The track frames of a 1/14 model excavator carry small steps on their outer sides, as on the full-size machine. They are seen close up, and hands grip them when the model is lifted.
- Fixing: two M2 threads, 29 mm apart on a level line, in an upright steel wall 1.9 mm thick. Datum: the midpoint between them on the wall's outer face.
- Room: at most 6.5 mm out from the wall, and 6 mm above the threads.
- The tread should look open and non-slip at scale.
- Load: 49 N up or down on one step, a quarter of a 20 kg machine.
- Gravel strikes, damp soil.
- 1,200 a year.

At this scale a step is a few thin bars with teeth. Bending and welding such small pieces 1,200 times a year would be slow, and milling them from solid fiddly. Investment casting gives bars, teeth and lugs at once, and steel takes a grip or a stone without snapping.

The tread is 24 mm long and stands 5.2 mm out. A slot runs right through it from top to bottom, between a thin back web and a 2 mm outer bar, so soil falls through and it looks open. Ten small notches, 2 mm apart, give the outer bar its teeth. Round lugs 2 mm thick stand at the ends for the screws. Their tops are level with the tread, and only their holes are drilled.

With 49 N in the middle of the 20 mm bar, held at both ends, the moment is 49 x 20 / 8 = 123 N mm. Through a notch that is under 50 MPa.

The model, in CadQuery:

```python
"""Step."""

import cadquery as cq

CLEAR = {2: 2.4, 2.5: 2.9, 3: 3.4, 4: 4.5}  # clearance holes, ISO 273
STEP_L = 24
STEP_OUT = 5.2
STEP_H = 3.6
STEP_BAR = 2
STEP_BACK = 1.2
STEP_SCREW_X, STEP_THREAD, STEP_LUG_D, STEP_TEETH, STEP_TOOTH = 14.5, 2, 4.8, 11, 2


def step_casting():
    """x along the frame, y up from its screws, z out from the wall."""
    top = STEP_LUG_D / 2
    middle = top - STEP_H / 2
    lugs = (
        cq.Workplane("XY")
        .pushPoints([(-STEP_SCREW_X, 0), (STEP_SCREW_X, 0)])
        .circle(STEP_LUG_D / 2)
        .extrude(STEP_BAR)
    )
    bar = cq.Workplane("XY").center(0, middle).rect(2 * STEP_SCREW_X, STEP_H).extrude(STEP_BAR)
    opening = (
        cq.Workplane("XY")
        .workplane(offset=STEP_BACK)
        .rect(STEP_L - 2 * STEP_BAR, STEP_LUG_D)
        .extrude(STEP_OUT - STEP_BACK - STEP_BAR)
    )
    teeth = (
        cq.Workplane("XY", origin=(0, top, STEP_OUT - STEP_BAR))
        .rarray(STEP_TOOTH, 1, STEP_TEETH - 1, 1)
        .polygon(4, 2 * 0.7)
        .extrude(STEP_BAR)
    )
    return (
        cq.Workplane("XY")
        .center(0, middle)
        .rect(STEP_L, STEP_H)
        .extrude(STEP_OUT)
        .union(bar)
        .union(lugs)
        .cut(opening)
        .cut(teeth)
    )


def make_step():
    return (
        step_casting()
        .faces("<Z")
        .workplane(origin=(0, 0, 0))
        .pushPoints([(-STEP_SCREW_X, 0), (STEP_SCREW_X, 0)])
        .hole(CLEAR[STEP_THREAD])
    )


result = make_step()
```
